- Half of a fixed blade ring for the compression stages of a turbomolecular pump. It turns back gas that the rotor has driven down. Fourteen stages use two halves each: 28,000 a year.
- The rotor is one piece, so the halves enter from opposite sides.
- Heights are from the half's underside. Rotor discs, Ø94, face it at −0.7 and +1.8 mm; between them the drum is Ø84.4. The rotor can sink 0.25 mm and must not touch.
- The rotor's 84 blades per row reach Ø115. They lie at 17° to the disc, upper edges leading.
- The outer edge rests on a spigot, Ø116.2 to Ø119.9. A spacer presses from above, Ø116.2 inside, with a Ø120 skirt round the edge.
- Gas must not slip straight through the 0.6 mm gap outside the rotor's tips.
- High vacuum, clean gases, occasional washing; no load beyond clamping and slight gas drag.

Two halves must make one true ring round a rotor that cannot be taken apart. So a whole ring of aluminium 6061-T6 is turned, bladed on five axes and only then halved, with a 0.3 mm kerf.

- The blades lean at 17° against the rotor's. They are 0.4 mm thick, 84 to the full ring. At the root, 2π × 47 / 84 × sin 17° − 0.4 = 0.63 mm stays open for a 0.6 mm cutter; 88 blades would leave 0.58 mm.
- A thickness of 1.1 mm leaves 0.7 mm to each disc, and 0.45 mm above when the rotor sinks.
- The inner rim, Ø86 to Ø94, ties the blade roots together between the discs and clears the drum by 0.8 mm.
- The outer rim starts at Ø113, inside the rotor's tips, and so covers the tip gap. It runs out to Ø119.9, where spigot and spacer grip it.
- A 0.25 mm chamfer on its upper edge clears the spacer's inner corner.

CAD program (build123d, mm):

```python
"""Lower stator half."""

from math import radians, sin, tan
from build123d import *

EDGE = 0.5                                  # chamfers
EASY = 0.05
ROWS = {"Lower": (1.1, 17, 47, 84), "Middle": (1.5, 22, 38, 72), "Upper": (2.2, 35, 24, 60)}
BLADE_T = 0.4
BLADE_LAND = 0.2
STATOR_R = 56.5
RIM_R = 60
INNER_RIM = 4
KERF = 0.3


def turned(profile):
    with BuildPart() as solid:
        with BuildSketch(Plane.XZ):
            with BuildLine():
                Polyline(profile, close=True)
            make_face()
        revolve(axis=Axis.Z)
    return solid.part


def ring(r0, r1, z0, z1):
    return turned([(r0, z0), (r1, z0), (r1, z1), (r0, z1)])


def blade_row(kind, z, outer_r, lean):
    """Flat radial blades; with lean 1 their upper edges lead as the rotor turns about +z."""
    height, angle, root_r, count = ROWS[kind]
    run, half = lean * height / 2 / tan(radians(angle)), BLADE_T / 2 / sin(radians(angle))
    with BuildPart() as blade:
        with BuildSketch(Plane.YZ.offset(root_r - 2)):
            Polygon((-run - half, z), (-run + half, z), (run + half, z + height), (run - half, z + height), align=None)
            with Locations((0, z + height / 2)):  # blunts both edges
                Rectangle(2 * (abs(run) + half - BLADE_LAND / tan(radians(angle))), 2 * height, mode=Mode.INTERSECT)
        extrude(amount=outer_r)
        add(ring(root_r - 1, outer_r, z, z + height), mode=Mode.INTERSECT)
    return [place * blade.part for place in PolarLocations(0, count)]


def stator_rim(kind):
    """Its chamfer clears the corner of the spacer's step."""
    height, r = ROWS[kind][0], RIM_R - EASY
    return [(r - EDGE / 2, height), (r, height - EDGE / 2), (r, 0)]


def make_stator_half(kind):
    height, _, root_r, _ = ROWS[kind]
    with BuildPart() as stator:
        add(turned([(STATOR_R, height), *stator_rim(kind), (STATOR_R, 0)]))
        add(ring(root_r - INNER_RIM, root_r, 0, height))
        add(blade_row(kind, 0, STATOR_R + 1, -1))
        split(bisect_by=Plane.ZX.offset(KERF / 2))
    return stator.part


result = [make_stator_half(kind) for kind in ROWS if kind == 'Lower'][0]
```
